Four uprights join the lower deck of a delivery robot to its top plate and carry the bin between them. Heights count from the post's foot on the deck.

1. The top plate's underside is at 625 mm. Deck and top plate each hold the post by one M6 screw on its axis.
2. A 4 mm thick side bracket lies against the outer face. It is held by M5 screws at heights 167 and 257, and located in height by a 4 mm pin at 189.
3. The shelf, at 288 mm, leaves a 21 mm square hole for the post.
4. Each post takes a quarter of a 200 N sideways push, 410 mm up, and of 200 N from above.
5. No welding is available.
6. 8,000 posts a year.

Standard 20 x 20 slotted profile in aluminium 6063-T6 fits the 21 mm hole and brings its fastenings with it. Hammer nuts in the slot take the bracket's M5 screws, and the 5 mm core bore is ready for M6 threads, 15 mm deep at both ends. Each post is only sawn to 625 mm, tapped, and drilled and reamed across.

Slots let a bracket slide, which would leave the shelf's height to the fitter. A cross hole of 3.98 mm at 189 therefore holds a 4 mm dowel by press fit, and the bracket hangs on it while its screws are tightened. The hole is reamed, because a drill alone can cut wider by more than the 0.02 mm that grips the dowel.

Taken as a free cantilever, the post bends with 50 N × 410 mm = 20.5 N m. Its section modulus is about 740 mm³, so the stress is 28 MPa, far below the alloy's yield. The bracket and top plate stiffen it further.

The model, in build123d:

```python
"""Post."""

import functools
from build123d import *

WALL = 3
RING_Z = 226
BIN_H = 323.5
BIN_WALL = 2.5
BIN_FOOT = 8
SHEET = 3
DECK_TOP = RING_Z - WALL
SHELF_Z = 511
SHELF_TOP = SHELF_Z + SHEET
ROOF_Z = SHELF_TOP + BIN_FOOT + BIN_WALL + BIN_H
DOWEL_TIGHT = 0.02
TAP_DEPTH = 15
POST = 20
POST_L = ROOF_Z - DECK_TOP
POST_CORE = 5
POST_SLOT = [(10, 3.1), (8.4, 3.1), (8.4, 5.2), (6.3, 5.2), (4.2, 3.1)]  # half a slot
BRACKET_PIN = (4, 20)
BRACKET_PIN_Z = 412
FLIP = Rot(180, 0, 0)


def facing(point, way):
    """A place whose z axis points that way."""
    way = Vector(way)
    return Plane(point, x_dir=Vector(0, 0, 1).cross(way) if way.X or way.Y else (1, 0, 0), z_dir=way).location


def post_outline():
    corner = POST / 2 - 1
    side = [(POST / 2, -corner), *((x, -y) for x, y in POST_SLOT), *POST_SLOT[::-1], (POST / 2, corner)]
    return [(x * c - y * s, x * s + y * c) for c, s in ((1, 0), (0, 1), (-1, 0), (0, -1)) for x, y in side]


@functools.cache
def make_post():
    with BuildPart() as post:
        with BuildSketch():
            Polygon(*post_outline(), align=None)
            Circle(POST_CORE / 2, mode=Mode.SUBTRACT)
        extrude(amount=POST_L)
        with Locations(FLIP, Pos(0, 0, POST_L)):
            Hole(3, TAP_DEPTH)  # M6
        with Locations(facing((0, 0, BRACKET_PIN_Z - DECK_TOP), (1, 0, 0))):
            Hole((BRACKET_PIN[0] - DOWEL_TIGHT) / 2)
    return post.part


result = make_post()
```
